- One of two uprights from which a mower's cutting deck hangs; engine and cutter ride on that deck.
- Datum: the deck's top face, on the engine's axis; x runs forward.
- Lift pins: 12 mm, at x +214 and x −182, both 97 mm up. They turn in bought flanged bushes, 16 mm outside, whose bodies are 6 mm long.
- Deck: 2.5 mm steel sheet.
- Two box tubes, 40 wide and 15 mm high, cross the deck at x +154 and −154 and end against the upright.
- Load: 75 kg hangs on four pins, three times that over bumps, so 550 N a pin. Across a 40° slope, one upright takes 470 N sideways.
- Bushes must line up with those across the deck.
- Grass, stones, washing; 800 a year.

A thin deck can't take pin loads at points, so the hanger spreads them along a welded foot. The foot is 360 mm long and reaches just past both cross tubes. Between the eyes a web 28 mm high stays, which covers the tubes' ends and stiffens the sheet.

The plate is 6 mm S235, the length of the bushes' bodies, laser cut and left flat.

Sideways load on a slope is the harder case. Each eye takes 235 N, 69 mm above the web, where the arm is about 85 mm wide: 235 × 69 / (85 × 6² / 6) = 32 MPa. So the arms are broad at the foot and narrow to eyes of 16 mm radius, with 8 mm of steel round each bush. Radii of 40 mm lead from arm to web.

Welding would shift finished holes, so the bush seats are drilled and reamed in line once the deck is welded.

CAD program (build123d, mm):

```python
"""Deck hanger, with its bush seats as finished: the laser leaves them out, and they are drilled after welding.

x and z run from the brief's datum; y = 0 is the plate's middle plane, 404 mm to the side of the engine's axis.
"""

import math
from build123d import *

ARC = "arc"  # marks an outline point that an arc passes through


def polar(r, degrees, about=(0, 0)):
    return about[0] + r * math.cos(math.radians(degrees)), about[1] + r * math.sin(math.radians(degrees))


FRONT_PIVOT, REAR_PIVOT = (806, 283), (410, 283)
LEVER_LEAN = 108
CRANK_TIP = polar(160, LEVER_LEAN + 103)
LINK_T = 6
EYE_R = 16
BUSH_D = 16
CUT_HEIGHT = 34
DECK_X = 455
DECK_TOP = CUT_HEIGHT + 70
HANGER_FOOT, HANGER_WEB = 180, 28


def contour(points, plane=Plane.XY):
    """A face through corners (u, v), rounded corners (u, v, radius) and points on arcs (u, v, ARC)."""
    with BuildSketch() as sketch:
        with BuildLine():
            for k, here in enumerate(points):
                after, beyond = points[(k + 1) % len(points)], points[(k + 2) % len(points)]
                if after[-1] == ARC:
                    ThreePointArc(here[:2], after[:2], beyond[:2])
                elif here[-1] != ARC:
                    Line(here[:2], after[:2])
        make_face()
        for radius in sorted({p[2] for p in points if len(p) == 3} - {ARC}):
            corners = [p[:2] for p in points if p[2:] == (radius,)]
            fillet([v for v in sketch.vertices() if any(math.dist(c, (v.X, v.Y)) < 1e-4 for c in corners)], radius)
    return plane * sketch.sketch


def circles(d, points):
    with Locations(*points):
        Circle(d / 2, mode=Mode.SUBTRACT)


def flat(outline, t, bores=(), plane=Plane.XZ):
    """A plate about its middle plane, with (diameter, points) bores."""
    with BuildPart() as part:
        with BuildSketch(plane):
            add(contour(outline) if isinstance(outline, list) else outline)
            for d, points in bores:
                circles(d, points)
        extrude(amount=t / 2, both=True)
    return part.part


HANGER_PINS = [(pivot[0] + CRANK_TIP[0], pivot[1] + CRANK_TIP[1]) for pivot in (FRONT_PIVOT, REAR_PIVOT)]
HANGER_EYES = [(x - DECK_X, z - DECK_TOP) for x, z in HANGER_PINS]

front, rear = HANGER_EYES
outline = [(-HANGER_FOOT, 0), (HANGER_FOOT, 0), polar(EYE_R, -35, front), (*polar(EYE_R, 55, front), ARC), polar(EYE_R, 130, front), (110, HANGER_WEB, 40),
           (-100, HANGER_WEB, 40), polar(EYE_R, 50, rear), (*polar(EYE_R, 120, rear), ARC), polar(EYE_R, 185, rear)]

result = flat(outline, LINK_T, [(BUSH_D, HANGER_EYES)])
```
